The cap closes the rear of a small brushless motor and carries its rear bearing. Heights are from the shoulder of the motor's body.

- Body: 44.3 mm across; its spigot is 41.6 mm across and 2.8 mm high.
- Bearing: 4 x 13 x 5, with rubber seals on both sides, from 10.5 to 15.5 mm. It takes about 14 N sideways, and a spring pushes it toward the cap.
- Two M2.5 x 35 screws, heads 4.7 mm across, stand 19.7 mm either side of the axis and seat at 13.2 mm.
- Inside, a circuit board of 37 mm diameter lies up to 5.3 mm high, with wires above it up to 8.7 mm.
- Eight wires leave sideways, 60 degrees from the nearer screw, through a rubber grommet that stands from 2.8 to 9 mm and is 7.6 mm wide at its top.

The motor runs hot in dry air and must breathe through a 16 mm felt disc. Yearly need: 100,000.

The bearing must sit true to the body although the cap is moulded. The skirt's inside is therefore a slight cone, which centres itself on the spigot's edge when the screws draw it down. PBT-GF30 keeps its shape beside a hot motor, and a straight-pull mould forms everything.

The bearing's seat is 13.1 mm across with twelve crush ribs on a 12.8 mm circle, so it grips despite the moulding's scatter. A shoulder behind the ring takes the spring's push.

The screws' heads sit in pockets at the cap's edge. Four pillars, 2.4 mm across, carry their pull straight to the body's rim.

The notch for the wires is open at the bottom, so cap and grommet go together from above and the mould needs no slide. A raised boss, 18.4 mm across, with a 9 mm vent gives the felt a flat seat.

On its own, that vent would let no air through: the sealed bearing closes its inner end, with the outer ring pressed against the shoulder. The seat therefore has three grooves between its ribs, which run the whole height of its wall and on across the shoulder into the vent. They start 1 mm wide and 0.6 mm deep, and narrow slightly on the way up so that they leave the mould.

The model, in build123d:

```python
"""Motor cap. Z points from the motor's body to the felt; the body's shoulder, where the brief's heights start, is at Z = 26."""

from math import cos, radians, sin, tan
from build123d import *

DRAFT = 1
LEAD_IN = 0.4
STAGES = [(0.6, 12, 33), (0.6, 16, 47), (0.8, 15, 44), (1, 14, 44)]
X0, X1, X2, X3, X4 = (sum(m * (p + w) / 2 for m, p, w in STAGES[:k]) for k in range(5))  # 0, 13.5, 32.4, 56, 85
WALL = 2
BEARING_624 = (4, 13, 5, 6.9)
SEAT_PLAY = 0.1
SEAT_GRIP = 0.2
CRUSH_RIBS, CRUSH_RIB_D = 12, 1.6  # their crests yield, and so take up the moulding's scatter of 0.1 either way
BODY_TOP_Z = 26
SPIGOT_R = 20.8
SPIGOT_H = 2.8
SKIRT_PLAY, SKIRT_BITE = 0.1, 0.06  # the cap's skirt is a cone that centres itself on the spigot's edge
REAR_BEARING_Z = 36.5
TIE_R = 19.7
TIE_HOLE_D = 2.7
TIE_SEAT_Z = 39.2
TIE_POCKET_D = 5.8
CAP_R, CAP_TOP_Z, CAP_FACE_R, CAP_BEVEL, CAP_DRAFT = 22.45, 41.4, 20.3, 1.1, 0.8
CAP_BOSS_R, CAP_BOSS_Z, CAP_BLEND, VENT_D = 9.2, 44, 0.7, 9
AIR_GROOVES, AIR_GROOVE_W, AIR_GROOVE_DEPTH = 3, 1, 0.6  # past the sealed bearing, which closes the vent otherwise
WIRE_ANGLE, NOTCH_W, NOTCH_TOP_Z, NOTCH_CORNER = 30, 7.6, 35, 1
PILLAR_D, PILLAR_X = 2.4, 2.5
GROMMET_BACK_R = 18.7
UP = (Align.CENTER, Align.CENTER, Align.MIN)


def lean(height, angle=DRAFT):
    return abs(height) * tan(radians(angle))


def polar(r, angle, x=0):
    return x + r * cos(radians(angle)), r * sin(radians(angle))


def both_sides(*points):
    return [(p[0], side * p[1]) for p in points for side in (1, -1)]


def post(places, d, z0, z1, draft=DRAFT, mode=Mode.ADD):
    """Round bosses or holes, d across at z0 and narrowing toward z1."""
    radii = (d / 2, d / 2 - lean(z1 - z0, draft))[:: 1 if z1 > z0 else -1]
    with Locations(*[(x, y, min(z0, z1)) for x, y in places]):
        if draft:
            Cone(*radii, abs(z1 - z0), align=UP, mode=mode)
        else:
            Cylinder(d / 2, abs(z1 - z0), align=UP, mode=mode)


def hole(places, d, z0, z1, draft=0, lead_in=0):
    """Holes from their mouth at z0 to z1."""
    post(places, d, z0, z1, draft, Mode.SUBTRACT)
    if lead_in:
        post(places, d + 2 * lead_in, z0, z0 + 1.5 * lead_in * (1 if z1 > z0 else -1), 45, Mode.SUBTRACT)


def drafted(sketch, z0, z1, draft=DRAFT, mode=Mode.ADD):
    """Extrudes a sketch from z0 to z1, narrowing on the way."""
    for face in sketch.faces():
        face = face.moved(Pos(0, 0, z0))
        extrude(face if face.normal_at().Z * (z1 - z0) > 0 else -face, amount=abs(z1 - z0), taper=draft, mode=mode)


def revolved(points, x=0, mode=Mode.ADD):
    """Revolves an outline of (radius, z) or (radius, z, fillet) about the upright axis at x."""
    with BuildSketch(Plane(origin=(x, 0, 0), x_dir=(1, 0, 0), z_dir=(0, -1, 0))) as section:
        with BuildLine():
            Polyline(*[p[:2] for p in points], close=True)
        make_face()
        for r, z, radius in (p for p in points if len(p) == 3):
            fillet(section.vertices().sort_by_distance((r, z, 0))[0], radius)
    revolve(section.sketch, Axis((x, 0, 0), (0, 0, 1)), mode=mode)


def crush_ribs(bearing, x, shoulder, way):
    """Ribs round a moulded bearing seat, from its shoulder up (way 1) or down (-1), with a lead-in at their ends."""
    _, outside, width, _ = bearing
    places = [polar((outside - SEAT_GRIP + CRUSH_RIB_D) / 2, 360 / CRUSH_RIBS * (k + 0.5), x) for k in range(CRUSH_RIBS)]
    post(places, CRUSH_RIB_D, shoulder, shoulder + way * (width - 1), draft=0)
    post(places, CRUSH_RIB_D, shoulder + way * (width - 1), shoulder + way * (width - LEAD_IN), draft=20)


TIES = both_sides((0, TIE_R))
BODY_RIM_Z = BODY_TOP_Z + SPIGOT_H


def cap_envelope():
    """The cap's outer shape as one solid."""
    shoulder = CAP_TOP_Z - CAP_BEVEL
    with BuildPart(mode=Mode.PRIVATE) as envelope:
        revolved([(0, BODY_TOP_Z), (CAP_R, BODY_TOP_Z), (CAP_R - lean(shoulder - BODY_TOP_Z, CAP_DRAFT), shoulder, CAP_BLEND), (CAP_FACE_R, CAP_TOP_Z),
                  (CAP_BOSS_R + 0.1, CAP_TOP_Z, CAP_BLEND), (CAP_BOSS_R, CAP_BOSS_Z, CAP_BLEND), (0, CAP_BOSS_Z)])
    return envelope.part


def notch_outline(foot_z):
    """The wires' way out of the cap, from foot_z up, as seen along the wires."""
    foot = NOTCH_W / 2 + lean(NOTCH_TOP_Z - foot_z, 3)
    with BuildSketch(mode=Mode.PRIVATE) as notch:
        Polygon((-foot, foot_z), (foot, foot_z), (NOTCH_W / 2, NOTCH_TOP_Z), (-NOTCH_W / 2, NOTCH_TOP_Z), align=None)
        fillet(notch.vertices().group_by(Axis.Y)[-1], NOTCH_CORNER)
    return notch.sketch


NOTCH_PLANE = Plane(origin=(0, 0, 0), x_dir=(*polar(1, WIRE_ANGLE + 90), 0), z_dir=(*polar(1, WIRE_ANGLE), 0))

ceiling, seat, skirt = CAP_TOP_Z - WALL, (BEARING_624[1] + SEAT_PLAY) / 2, SPIGOT_R - SKIRT_BITE
seat_end = REAR_BEARING_Z + BEARING_624[2]
with BuildPart() as cap:
    add(cap_envelope())
    with BuildPart(mode=Mode.SUBTRACT):  # inside
        revolved([(0, BODY_TOP_Z), (SPIGOT_R + SKIRT_PLAY, BODY_TOP_Z), (skirt, BODY_RIM_Z), (skirt - 0.15, ceiling, 0.8), (seat + 2.1, ceiling),
                  (seat + 2, REAR_BEARING_Z), (seat + LEAD_IN, REAR_BEARING_Z), (seat, REAR_BEARING_Z + LEAD_IN), (seat, seat_end),
                  (VENT_D / 2, seat_end), (VENT_D / 2, CAP_BOSS_Z), (0, CAP_BOSS_Z)])
        hole(TIES, TIE_POCKET_D + 3, ceiling, TIE_SEAT_Z - WALL, 3)
    crush_ribs(BEARING_624, X0, seat_end, -1)
    with BuildSketch(mode=Mode.PRIVATE) as grooves:  # between the ribs, up the seat's wall and across its shoulder into the vent
        with PolarLocations(seat + AIR_GROOVE_DEPTH, AIR_GROOVES):
            Rectangle(VENT_D / 2, AIR_GROOVE_W, align=(Align.MAX, Align.CENTER))
    drafted(grooves.sketch, REAR_BEARING_Z, seat_end + AIR_GROOVE_DEPTH, mode=Mode.SUBTRACT)
    post(both_sides((PILLAR_X, TIE_R), (-PILLAR_X, TIE_R)), PILLAR_D, TIE_SEAT_Z, BODY_RIM_Z)  # carry the screws' pull to the body's rim
    for x, y in TIES:  # pockets for the screws' heads, open to the rim
        with BuildSketch(mode=Mode.PRIVATE) as pocket:
            with Locations((x, y * 1.1)):
                SlotCenterToCenter(TIE_R / 5, TIE_POCKET_D + 0.3, rotation=90)
        drafted(pocket.sketch, CAP_TOP_Z, TIE_SEAT_Z, 4, Mode.SUBTRACT)
    hole(TIES, TIE_HOLE_D + 2 * lean(TIE_SEAT_Z - BODY_TOP_Z, 0.6), BODY_TOP_Z, TIE_SEAT_Z, 0.6)
    with BuildSketch(NOTCH_PLANE.offset(GROMMET_BACK_R)):
        add(notch_outline(BODY_TOP_Z))
    extrude(amount=5, dir=NOTCH_PLANE.z_dir, mode=Mode.SUBTRACT)

result = cap.part
```
